Each side of a caddy needs a piece that holds the wheel axle under its rail. That makes 8,000 a year.

Use the axle's centre as datum. The axle is a 12 mm bar that passes through both brackets and stays free to turn. The rail above is a 25 mm aluminium tube running fore and aft, with its underside 51 mm above the datum. It is straight only from 72 mm ahead of the axle forward; behind that it bends upward. A bolt crosses the rail 117 mm ahead of the axle, at the tube's centre height. The wheel's spacer, 18 mm across, runs beside the bracket's outer face.

Laden, the caddy weighs about 200 N, all on the two wheels when it is tilted. Take 300 N upward on one bracket at a kerb, and 100 N sideways. Pool water drips on it.

The axle sits behind the straight part of the rail, so the bracket has to trail: it is welded ahead and reaches back 75 mm. A flat plate is enough, and a laser cuts it without tooling. I choose 5052, which welds well to the rail and resists pool water.

The top edge meets the rail along a straight 84 mm. From there the outline tapers to a 16 mm radius round the axle hole. At the rear end of the weld, 75 mm from the axle, the plate is 67 mm high, so 300 N gives 22,500 N mm and 7.5 MPa.

The side load decides the thickness. 100 N at 75 mm bends the plate sideways at that same section, and with 4 mm that is 7,500 / 179 = 42 MPa. The hole is 12.3 mm, which lets the axle slide in after coating. The edges are tumbled, and the plate is powder-coated with the frame.

The part in CadQuery (millimetres):

```python
"""Axle bracket."""

import math
import cadquery as cq

TUBE_D = 25
TUBE_R = 50
RAIL_Z = 151
UPRIGHT_Y = 250
WHEEL_D = 175
WHEEL_Y = 272
WHEEL_AXLE = 12
BRACKET_T, BRACKET_FROM, BRACKET_TO = 4, 110, UPRIGHT_Y - TUBE_R  # they trail from the rails


def polar(r, angle):
    return r * math.cos(math.radians(angle)), r * math.sin(math.radians(angle))


def wraps(circles):
    """For each circle (x, y, r) of an outline that runs anticlockwise round them, the angles at which it arrives and leaves. r is negative in a hollow."""
    ways = [math.degrees(math.atan2(b[1] - a[1], b[0] - a[0]) - math.acos((a[2] - b[2]) / math.dist(a[:2], b[:2]))) for a, b in zip(circles, circles[1:] + circles[:1])]
    return [(a, a + (b - a) % 360 if c[2] > 0 else a - (a - b) % 360) for c, a, b in zip(circles, ways[-1:] + ways, ways)]


def outline(circles):
    """Arcs and tangents round the circles."""
    sketch = cq.Workplane("XY")
    for i, ((x, y, r), (a, b)) in enumerate(zip(circles, wraps(circles))):
        start, middle, end = [(x + dx, y + dy) for dx, dy in (polar(r, t) for t in (a, (a + b) / 2, b))]
        sketch = sketch.lineTo(*start) if i else sketch.moveTo(*start)
        sketch = sketch.threePointArc(middle, end)
    return sketch.close()


BRACKET_TOP = RAIL_Z - TUBE_D / 2 - WHEEL_D / 2
BRACKET_OUTLINE = [(0, 0, 16), (BRACKET_TO - WHEEL_Y - 3, BRACKET_TOP - 3, 3), (BRACKET_FROM - WHEEL_Y + 3, BRACKET_TOP - 3, 3), (-100, 0, 16)]
BRACKET_HOLE = WHEEL_AXLE + 0.3

result = (
    outline(BRACKET_OUTLINE)
    .extrude(BRACKET_T)
    .faces(">Z")
    .workplane(origin=(0, 0, 0))
    .hole(BRACKET_HOLE)
)
```
